- Closes the upper half of one long side of a small robot's base, and comes off for service.
- Datum: middle of the base, on the worktop; x along the side, z up.
- Screws to the flanges of two end walls, which have M3 nuts at x = ±76, z = 52 and 72. The end walls' outer faces are at x = ±85, and their corners are bent to a 3 mm outer radius.
- Below: the tray's 3 mm thick wall ends at z = 37 and carries a 2 mm foam strip. Above: the deck's underside at z = 85, also with 2 mm foam. Both foams seal when squeezed by about 30 %.
- The tray's outer face stands 3.3 mm outside the flanges.
- Load: the foam's squeeze, and knocks in transport.
- Sweet drinks are spilt on it; it is wiped wet every day.
- 1,200 a year.

The panel only has to bridge two flanges and press on foam above and below, so it stays a flat laser-cut blank with no bends. I use 5052 sheet, tumbled and powder coated against syrup and wet cloths.

At 3 mm thick it covers all but 0.3 mm of the foam's width on the tray's wall and finishes 0.3 mm inside the tray's face, so no edge stands out to be caught. Height follows from the foam: squeezed from 2 to 1.4 mm, it puts the edges at z = 38.4 and 83.6, which makes the panel 45.2 mm high. Length is 164 mm, because at x = ±82 the end walls' bends begin and a flat panel would no longer lie against them.

Four 3.4 mm holes take M3 screws into the nuts, with 0.2 mm of play all round.

The model, in FreeCAD:

```python
"""Side panel, drawn lying flat: x runs along the side, y is the height over the worktop, and z points outward from the face that lies on the flanges."""

import FreeCAD as App
import Part
from FreeCAD import Vector

PLATE, SHEET = 3, 1.5  # the panel, which stays flat, and the end walls, which are bent at an inner radius of one thickness
M3_CLEAR = 3.4
BASE_L = 170
BASE_H = 90
DECK_T = 5
DECK_Z = BASE_H - DECK_T
WALL_L = BASE_L - 4 * SHEET
SEAM_Z = 37
FOAM_GAP = 1.4
WALL_TOP, PANEL_FOOT = DECK_Z - FOAM_GAP, SEAM_Z + FOAM_GAP  # each edge leaves room for its foam, squeezed to FOAM_GAP
CASE_SCREW_X, CASE_SCREW_Z = 76, (32, 52, 72)

panel = Part.makeBox(WALL_L, WALL_TOP - PANEL_FOOT, PLATE, Vector(-WALL_L / 2, PANEL_FOOT, 0))
holes = [
    Part.makeCylinder(M3_CLEAR / 2, PLATE + 2, Vector(i * CASE_SCREW_X, z, -1))
    for i in (-1, 1)
    for z in CASE_SCREW_Z[1:]
]
panel = panel.cut(holes)

result = panel
Part.show(result)
```
